This is the outer skin of a shuttle's front door leaf below its window, 20 a year. Widths run forward from the middle of the doorway, heights from the road. The other leaf's edge is 3 beyond the middle, the fixed body starts at 482, and the sill ends at 235. The body's half width is 774 at the middle and 742 at 472 forward, up to 845 high; at 1,165 it is 752 and 716. A recess 16 deep starts at 272 and runs on into the neighbouring panels, as do two bands, 7 deeper, at 398 to 524 and 752 to 878. Steel uprights stand behind at 3 to 13 and 360 to 370, their edges 8 below the surface. The window pane, bonded to the skin's face, starts at 1,120. Above 1,118 a seal and a fixed pane pass within 25 of the trailing edge as the leaf slides. The frame takes leaning riders; the skin takes weather, washing and hands.

The skin is curved both ways and stepped, and only 20 are made a year. Vacuum-formed ABS, 4 mm thick, gives that shape from one cheap form, and paint protects it outdoors. The recess and bands sink in with sloping, rounded walls, so the sheet draws in evenly and lifts off the form; the bands also stiffen the middle.

The panel is trimmed from 3 to 472 forward and from 241 to 1,165 high. That leaves 6 mm to the other leaf and to the sill, and 10 to the fixed body. Its top 45 mm lie behind the pane as a bonding strip. At the trailing edge a router cuts this strip back by 28 mm above 1,118, with a 7 mm corner, so that seal and fixed pane pass.

The 8 mm to the uprights leave 4 for elastic adhesive. Over 40 K the ABS grows by 0.00008 × 40 × 462 = 1.5 mm each way from its middle, which that layer takes in shear.

CAD program (build123d, mm):

```python
"""Door skin A. y = 0 is the middle of the doorway and forward is -y; x runs outward from the middle of the body, z up from the road."""

import math
from functools import cache
from build123d import *

WATERLINES = [
    (0, 1700, 555, 1605, 140, 594, 682, 762, 780),
    (660, 1700, 555, 1605, 140, 594, 682, 762, 780),
    (845, 1700, 555, 1605, 140, 594, 682, 762, 780),
    (925, 1682, 490, 1600, 110, 565, 678, 760, 778),
    (1020, 1643, 412, 1586, 75, 522, 670, 754, 772),
    (1200, 1570, 402, 1518, 70, 520, 656, 736, 754),
    (1500, 1438, 388, 1390, 70, 500, 616, 686, 704),
    (1780, 1290, 368, 1248, 70, 464, 556, 612, 628),
    (1930, 1200, 350, 1162, 70, 430, 508, 554, 568),
    (2020, 1105, 308, 1072, 70, 380, 445, 485, 496),
    (2070, 900, 225, 872, 62, 278, 326, 355, 364),
    (2094, 520, 115, 504, 36, 143, 168, 183, 188),
    (2100, 130, 28, 126, 9, 35, 41, 45, 46),
]
SKIN = 4
SKIRT_Z = 120
APRON_Z = 655
DOOR_EDGE = 472
DOOR_Z = 235
DOOR_GAP = 6
SIDE_RECESS = [(-735, 272, 70), (-955, 880, 400), (-890, 1400, 900), (-665, 1916, 60)]
SIDE_DEPTH, BAND_DEPTH = 16, 7
OGEE_ANGLE = 9  # at which a recess leaves the surface
BANDS = [[(-755, 752, 34), (-835, 878, 34)], [(-645, 398, 34), (-700, 524, 34)]]
PILLAR_RECESS, PILLAR_DEPTH = [(-1020, 1098, 55), (-1440, 1098, 55), (-1048, 1912, 52), (-785, 1912, 70)], 14
WINDOW_BAND = [(-818, 1120, 50), (-765, 1440, 900), (-607, 1782, 24)]
ARCH = [(-838, SKIRT_Z), (-1088, APRON_Z)]  # the arch's sloping edge
ARCH_RETURN = 36
DOOR_LAP, DOOR_RELIEF = 45, 28  # a leaf's skin laps behind its pane, and is cut back there to pass seal and quarter pane as it opens
ROOF_Z = WATERLINES[-1][0]
DOOR_BOX = (500, 800, -DOOR_EDGE, -DOOR_GAP / 2, DOOR_Z + DOOR_GAP, WINDOW_BAND[0][1] + DOOR_LAP)
X = Vector(1, 0, 0)


def outline(corners):
    """A face through corners (a, b) or (a, b, radius)."""
    with BuildSketch() as sketch:
        with BuildLine():
            Polyline([c[:2] for c in corners], close=True)
        make_face()
        for a, b, radius in (c for c in corners if len(c) > 2):
            fillet(sketch.vertices().sort_by_distance((a, b, 0))[0], radius)
    face = sketch.face()
    return face if face.normal_at().Z > 0 else -face


def both(corners):
    """Half an outline, completed by its mirror image."""
    return [*corners, *((-c[0], *c[1:]) for c in reversed(corners))]


def block(x0, x1, y0, y1, z0, z1):
    return Solid.make_box(abs(x1 - x0), abs(y1 - y0), abs(z1 - z0), Plane((min(x0, x1), min(y0, y1), min(z0, z1))))


def through_side(face):
    return Solid.extrude(Plane.YZ.offset(200) * face, X * 700)


def oblong(x0, x1, y0, y1, radius=0):
    return outline([(x, y, radius)[:3 if radius else 2] for x, y in ((x0, y0), (x1, y0), (x1, y1), (x0, y1))])


@cache
def waterline(z):
    """Control points all round the body at height z, from the middle of the nose by way of the door."""
    last = len(WATERLINES) - 2
    k = min(max(sum(row[0] <= z for row in WATERLINES) - 1, 0), last)
    low, high = WATERLINES[k], WATERLINES[k + 1]
    rise = high[0] - low[0]
    t = (z - low[0]) / rise

    def slope(row, column):
        p, q = ((WATERLINES[i + 1][column] - WATERLINES[i][column]) / (WATERLINES[i + 1][0] - WATERLINES[i][0]) for i in (max(row - 1, 0), min(row, last)))
        return rise * 2 * p * q / (p + q) if p * q > 0 else 0

    nose, x, y, blend, *widths = ((1 - t) ** 2 * ((1 + 2 * t) * low[c] + t * slope(k, c)) + t * t * ((3 - 2 * t) * high[c] + (t - 1) * slope(k + 1, c)) for c in range(1, 9))
    front = [(a, nose - (nose - y) * (a / x) ** 2) for a in (0, 0.42 * x, x - blend, x)]
    quarter = [*front, (x + (widths[0] - x) * 4 * blend / y, y - blend), *((w, y * (3 - i) / 4) for i, w in enumerate(widths))]
    half = [(a, -b) for a, b in quarter] + quarter[-2:0:-1]
    return half + [(-a, -b) for a, b in half]


def hull(u, z):
    """A point of the body's surface. u runs round it: 0 at the nose, 8 at the door, 32 at the nose again."""
    k, t = math.floor(u), u % 1
    weights = ((1 - t) ** 3, 3 * t ** 3 - 6 * t * t + 4, -3 * t ** 3 + 3 * t * t + 3 * t + 1, t ** 3)
    return Vector(*(sum(w * waterline(z)[(k + i - 1) % 32][c] for i, w in enumerate(weights)) / 6 for c in (0, 1)), z)


def outward(u, z):
    return (hull(u + 0.01, z) - hull(u - 0.01, z)).cross(hull(u, z + 0.2) - hull(u, z - 0.2)).normalized()


def under(u, z, depth):
    return hull(u, z) - outward(u, z) * depth


def station(a, z, on_nose=False, depth=0):
    """The u at which the side reaches y = a, or the nose x = a."""
    low, high = (-3.5, 3.5) if on_nose else (1, 15)
    for _ in range(24):
        u = (low + high) / 2
        point = under(u, z, depth) if depth else hull(u, z)
        low, high = (u, high) if (point.X if on_nose else point.Y) < a else (low, u)
    return u


def levels(z0, z1):
    """Heights of the lofted sections; on the roof they close up toward the crown."""
    if z1 == ROOF_Z:
        return [z1 - (z1 - z0) * (0.97 * (k / 40) ** 2.6 + 0.03 * k / 40) for k in range(40, -1, -1)]
    count = max(36, round((z1 - z0) / 28))
    return [z0 + (z1 - z0) * k / count for k in range(count + 1)]


def hull_solid(u0, u1, z0, z1, depth, back=None):
    """The body, less depth all over, between two stations and two heights. back: the plane that closes a part of the girth."""
    sections, heights = [], levels(z0, z1)
    for z in heights:
        points = [under(k / 2, z, depth) for k in range(round(2 * u0), round(2 * u1) + bool(back))]
        if z in (heights[0], heights[-1]):
            points = [Vector(p.X, p.Y, points[0].Z) for p in points]
        edges = [Edge.make_spline(points, periodic=not back, parameters=list(range(len(points) + (not back))))]
        if back:
            corners = [points[-1], points[-1].project_to_plane(back), points[0].project_to_plane(back), points[0]]
            edges += [Edge.make_line(a, b) for a, b in zip(corners, corners[1:])]
        sections.append(Wire(edges))
    return Solid.make_loft(sections)


def contours(face, width, on_nose, bowed):
    """Gives a function for the loop that lies so far within an outline on the body, and so deep. bowed: over that width it follows the curve of the body."""
    runs = []
    for edge in face.outer_wire().order_edges():
        runs.append([])
        count = 4 + int(edge.length / 70)
        for k in range(count + 1):
            at, way = edge.position_at(k / count), edge.tangent_at(k / count)
            here, ahead, behind, inside = (hull(station(p.X, p.Y, on_nose), p.Y) for p in (at, at + way, at - way, at + (face.center() - at).normalized()))
            normal = outward(station(at.X, at.Y, on_nose), at.Y)
            across = normal.cross(ahead - behind).normalized()
            across *= math.copysign(1, across.dot(inside - here))
            foot = here + across * width
            runs[-1].append((here, across, normal, (foot - hull(station(foot.X if on_nose else foot.Y, foot.Z, on_nose), foot.Z)).dot(normal) * bowed))
    runs = [[*a[:-1], b[0]] for a, b in zip(runs, runs[1:] + runs[:1])]

    def loop(inset, down, plane=None):
        spots = [[here + across * inset - normal * (down + sag * (inset / width) ** 2) for here, across, normal, sag in run] for run in runs]
        return Wire([Edge.make_spline([p.project_to_plane(plane) if plane else p for p in points], parameters=list(range(len(points)))) for points in spots])

    return loop


def walls_through(loops):
    return [face for shell in (Shell.make_loft(loops[:2], True), Shell.make_loft(loops[1:-1]), Shell.make_loft(loops[-2:], True)) for face in shell.faces()]


def recess(face, depth, width, wall, floor, top=0, on_nose=False, bowed=False):
    """What a recess takes from the body. It starts at the outline, top under the surface, and sinks to its depth in an ogee of that width.
    wall gives the same for the inside of the skin; floor: the stations and heights between which it lies."""
    back, lead = Plane.XZ if on_nose else Plane.YZ, width * math.tan(math.radians(OGEE_ANGLE))
    loop, ogee = contours(face, width, on_nose, bowed), []
    for t in ((k * (width + 12) / 8 - 6) / width for k in range(9)):
        lean = math.atan2(lead + (depth - lead) * (1 - math.cos(math.tau * t)), width)
        ogee.append((width * t - wall * math.sin(lean), top + lead * t + (depth - lead) * (t - math.sin(math.tau * t) / math.tau) + wall * math.cos(lean)))
    loops = [loop(*ogee[0], back.offset(1800)), *(loop(*step) for step in ogee), loop(*ogee[-1], back.offset(100))]
    plug = Solid(Shell([Face(loops[0]), Face(loops[-1]), *walls_through(loops)]))
    return plug.cut(hull_solid(*floor, top + depth + wall, back))


@cache
def side_form(wall):
    """The side of the body as a solid, from the nose seam to behind the door; with wall, what the skin is drawn over."""
    with BuildPart() as form:
        add(hull_solid(1, 10, 0, 2010, wall, Plane.YZ))
        add(recess(outline(PILLAR_RECESS), PILLAR_DEPTH, 40, wall, (2.5, 6.5, 1040, 1990), bowed=True), mode=Mode.SUBTRACT)
        add(recess(outline(both(SIDE_RECESS)), SIDE_DEPTH, 46, wall, (5, 11, 150, 1990), bowed=True), mode=Mode.SUBTRACT)
        for band in BANDS:
            add(recess(outline(both(band)), BAND_DEPTH, 24, wall, (5.5, 10.5, 280, 930), top=SIDE_DEPTH), mode=Mode.SUBTRACT)
        bevel = [(arch_y(15) + 48, 15, 75), (-1300, 15, 75), (-1300, APRON_Z - 6, 75), (arch_y(APRON_Z - 6) + 48, APRON_Z - 6, 75)]
        add(recess(outline(bevel), ARCH_RETURN, 64, wall, (3.5, 7, -10, 700)), mode=Mode.SUBTRACT)
    return form.part


def arch_y(z):
    (y0, z0), (y1, z1) = ARCH
    return y0 + (y1 - y0) * (z - z0) / (z1 - z0)


def skin(form, bounds):
    """The formed sheet within bounds."""
    with BuildPart() as sheet:
        add(form(0))
        add(block(*bounds), mode=Mode.INTERSECT)
        add(form(SKIN), mode=Mode.SUBTRACT)
    return sheet.part


RELIEF_ZS = (WINDOW_BAND[0][1] - 2, WINDOW_BAND[-1][1] + 2)


def door_relief(end=-1, corner=7):
    return oblong(end * (DOOR_EDGE - DOOR_RELIEF), end * (DOOR_EDGE + 40), *RELIEF_ZS, corner)


def leaf_skin(bounds, relief):
    with BuildPart() as panel:
        add(skin(side_form, bounds))
        add(through_side(relief), mode=Mode.SUBTRACT)
    return panel.part


@cache
def make_door_skin_a():
    return leaf_skin(DOOR_BOX, door_relief())


result = make_door_skin_a()
```
